An oil skimmer's arm is an 18 mm steel tube that hangs from a narrow tongue of its mounting plate. The corner between tube and plate needs stiffening.

Measured from the tube's axis, with X towards the housing, and down from the plate's underside:

- The plate is 4 mm thick 304. Its tongue is 30 mm wide and joins the full plate at X=19.5.
- Tube and plate are welded together, and that weld needs room.
- A sideways knock of 50 N along X, 267 mm down, must leave no lasting bend.
- The belt runs past the tube at Y=±18.3, from X=-12.7 to 12.7. Belt, tube and this part share one round opening of 50.8 mm in the tank's lid, placed wherever suits them, with at least 1.5 mm free all round.
- It is splashed by coolant and oil up to 70 °C.
- Quantity: 1,500 a year.

Alone, the tongue would carry the knock at 50 x 269 / (30 x 4² / 6) = 168 MPa. A flat triangular web relieves it, laser cut from 4 mm 304 sheet, which matches the plate and welds to it and the tube.

The web runs 17 mm along the plate, from the tube's surface at X=9 to X=26. That carries it 6.5 mm past the tongue's root, into the full plate. The opening limits this leg: with the circle centred at X=2.4, the web's tip and the belt's far corners both clear the rim by 1.7 mm.

The other leg runs 32 mm down the tube. The inner corner is clipped by 4 mm to pass over the tube's weld, and both tips end 2 mm blunt, since a feather edge would melt away under the torch.

The toe is the weak spot, at an estimated 200 to 220 MPa against a yield of 230, so the knock must be tested on a welded arm.

The model, in build123d:

```python
"""Gusset, drawn flat: x from the tube's surface (9 mm from its axis), y up from the plate's underside, z through the sheet."""

from build123d import *

PLATE = 4
GUSSET_W, GUSSET_H, GUSSET_CLIP, GUSSET_TIP = 17, 32, 4, 2

with BuildPart() as gusset:
    with BuildSketch():  # the clipped corner clears the tube's weld
        Polygon((0, -GUSSET_CLIP), (0, -GUSSET_H), (GUSSET_TIP, -GUSSET_H), (GUSSET_W, -GUSSET_TIP), (GUSSET_W, 0), (GUSSET_CLIP, 0), align=None)
    extrude(amount=PLATE)

result = gusset.part
```
